Side wall of a tracked carrier's splash-proof hull; left and right have the same interfaces. Datum: x forward from the hull's middle, z up from the ground, mm. 240 a year.
- Its edge follows a steel belly with outside corners (-562, 473), (-592, 360), (-548, 130), (452, 130), (573, 192), (573, 433), bends 5 outside. The lid's seal crosses the top, dropping 28° from x 496.
- Drive at (-458, 248): 84 spigot; six M8 and, above and below, two M5 fixings on a 110 circle. A separate doubler takes its bending.
- Track frame, pulled back with 4 kN: M8 at x -166 and 165, z 245 and 330, and 34 either side at z 174; locating points at z 228; M8 at (333, 224.5), (412, 224.5).
- M5 fixings for electrics: 140 × 70 round (-290, 255); pairs 76 apart at (-330, 410), 40 apart at (-440, 410), (-95, 440).

Every interface is a hole or an edge in one plane, so the wall is a flat laser-cut plate. It is 3 mm S235, which welds readily to the steel belly. Left and right share their interfaces, so one blank serves both, with its studs pressed in from opposite faces.

The four lower corners are rounded to 5 mm to follow the belly's bends, and the top edge slopes with the seal.

The drive's hole is 84.4 mm, a loose fit on the 84 spigot. M8 screws get 9 mm holes, so the track frame can settle before it is located. Two 8 mm dowels then take its pull. They are reamed through wall and frame together after welding, because heat would move holes made earlier. The model shows these two holes finished at 8 mm, so they must be left out of the laser's cutting file and drilled just before reaming. At 4 kN they bear on the wall with 4,000 / (2 × 8 × 3) = 83 MPa.

The M5 fixings are studs pressed into 5 mm holes, flush outside, so no loose screw passes through the wall there to leak.

The model, in FreeCAD:

```python
"""Hull side, drawn flat: y here is the brief's z, the height above the ground, and the thickness runs along z."""

import FreeCAD as App
import Part
from FreeCAD import Vector
from math import atan2, cos, radians, sin, tan

WALL_T, BELLY_T, BELLY_BEND = 3, 2.5, 2.5
FLOOR_Z = 130
FRONT_X, NOSE_Z, NOSE_FOOT_X = 573, 192, 452
TAIL_FOOT_X, TAIL_KNUCKLE, TAIL_TOP_X = -548, (-592, 360), -562
SHEET_T = 1.5
LID_Z = 481
LID_UNDER = LID_Z - SHEET_T
BROW = Vector(498, 319, LID_Z)
PEAK = Vector(605, 344, 425)
SEAL_GAP = 6.5
RIM_Z = LID_UNDER - SEAL_GAP
SPROCKET_X = -458
SPROCKET_Z = 248
ROLLER_X = -166
BEAM_H = 50
PIVOT_Z = 172
BEAM_TOP = PIVOT_Z + BEAM_H / 2
OUTRIGGERS = ((ROLLER_X, BEAM_TOP + 11), (165, PIVOT_Z))
STRAP_SCREWS = [(-34, 174), (34, 174), (0, 245), (0, 330)]
STRAP_DOWEL = (0, 228)
DOWEL_D = 8
PACKER_T = 5
GUIDE = 45
GUIDE_Z = BEAM_TOP + PACKER_T + GUIDE / 2
GUIDE_OUTRIGGER_X = 368
GUIDE_PAD_SCREWS = [(-35, 0), (44, 0)]
HOUSING_PCD = 110
ADAPTER_SPIGOT = 84
DRIVER_AT, DRIVER_SCREWS = (-290, 255), [(x, y) for x in (-70, 70) for y in (-35, 35)]
SWITCHGEAR_AT, SWITCHGEAR_SCREWS = (-330, 410), [(-38, 0), (38, 0)]
RESISTOR_AT, RESISTOR_SCREWS = (-440, 410), [(-20, 0), (20, 0)]  # on the right wall, the auxiliary fuse
BREAKER_AT = (-95, 440)  # on the right wall, the charging fuse
CLEARANCE = {3: 3.4, 4: 4.5, 5: 5.5, 6: 6.6, 8: 9, 10: 11, 16: 17}
BROW_SLOPE = (BROW.z - PEAK.z) / (PEAK.x - BROW.x)


def under_lid(depth, x):
    """Where a line that deep under the lid's top turns down, and its height at x under the front slope."""
    knee = BROW.x - depth * tan(atan2(BROW_SLOPE, 1) / 2)
    return [(knee, LID_Z - depth), (x, LID_Z - depth - (x - knee) * BROW_SLOPE)]


def hull_outline():
    """The hull from the side, from the top of the rear wall round the floor to the top of the front wall."""
    return [(TAIL_TOP_X, RIM_Z), TAIL_KNUCKLE, (TAIL_FOOT_X, FLOOR_Z), (NOSE_FOOT_X, FLOOR_Z), (FRONT_X, NOSE_Z), under_lid(LID_Z - RIM_Z, FRONT_X)[1]]


def ring_of(count, pcd, start=0):
    return [(pcd / 2 * cos(a), pcd / 2 * sin(a)) for a in (radians(start + 360 * k / count) for k in range(count))]


ADAPTER_STUDS = ring_of(2, HOUSING_PCD, 90)


def plate(corners, thickness):
    """A plate through the corners; a third number rounds that corner."""
    points = [Vector(c[0], c[1], 0) for c in corners]
    solid = Part.Face(Part.makePolygon(points + points[:1])).extrude(Vector(0, 0, thickness))
    for x, y, radius in (c for c in corners if len(c) == 3):
        middle = Vector(x, y, thickness / 2)
        solid = solid.makeFillet(radius, [e for e in solid.Edges if e.CenterOfMass.distanceToPoint(middle) < 0.01])
    return solid


def holes(spots, d, depth):
    """Cylinders to cut, which reach past both sides of a plate that thick."""
    return [Part.makeCylinder(d / 2, depth + 2, Vector(x, y, -1)) for x, y in spots]


def wall_studs():
    """Where flush M5 studs in a hull side carry drivers and switchgear, as (x, z)."""
    groups = ((DRIVER_AT, DRIVER_SCREWS), (SWITCHGEAR_AT, SWITCHGEAR_SCREWS), (RESISTOR_AT, RESISTOR_SCREWS), (BREAKER_AT, RESISTOR_SCREWS))
    return [(x + dx, z + dz) for (x, z), spots in groups for dx, dz in spots]


def drive_studs():
    """Where longer ones reach through the doubler and carry the geared motor."""
    return shifted((SPROCKET_X, SPROCKET_Z), ADAPTER_STUDS)


def frame_screws():
    """Where a track frame is screwed to a hull side, as (x, z)."""
    return [(x + a, z) for x, _ in OUTRIGGERS for a, z in STRAP_SCREWS] + shifted((GUIDE_OUTRIGGER_X, GUIDE_Z), GUIDE_PAD_SCREWS)


FRAME_DOWELS = [(x + STRAP_DOWEL[0], STRAP_DOWEL[1]) for x, _ in OUTRIGGERS]


def shifted(at, spots):
    return [(at[0] + x, at[1] + y) for x, y in spots]


top, *bottom, front = hull_outline()
part = plate([top, *[(*p, BELLY_BEND + BELLY_T) for p in bottom], front, under_lid(LID_Z - RIM_Z, FRONT_X)[0]], WALL_T)
cutters = holes([(SPROCKET_X, SPROCKET_Z)], ADAPTER_SPIGOT + 0.4, WALL_T)
cutters += holes(shifted((SPROCKET_X, SPROCKET_Z), ring_of(6, HOUSING_PCD)), CLEARANCE[8], WALL_T)
cutters += holes(frame_screws(), CLEARANCE[8], WALL_T)
cutters += holes(FRAME_DOWELS, DOWEL_D, WALL_T)  # as finished; drilled and reamed after welding, not laser-cut
cutters += holes(wall_studs() + drive_studs(), 5, WALL_T)

result = part.cut(cutters)
Part.show(result)
```
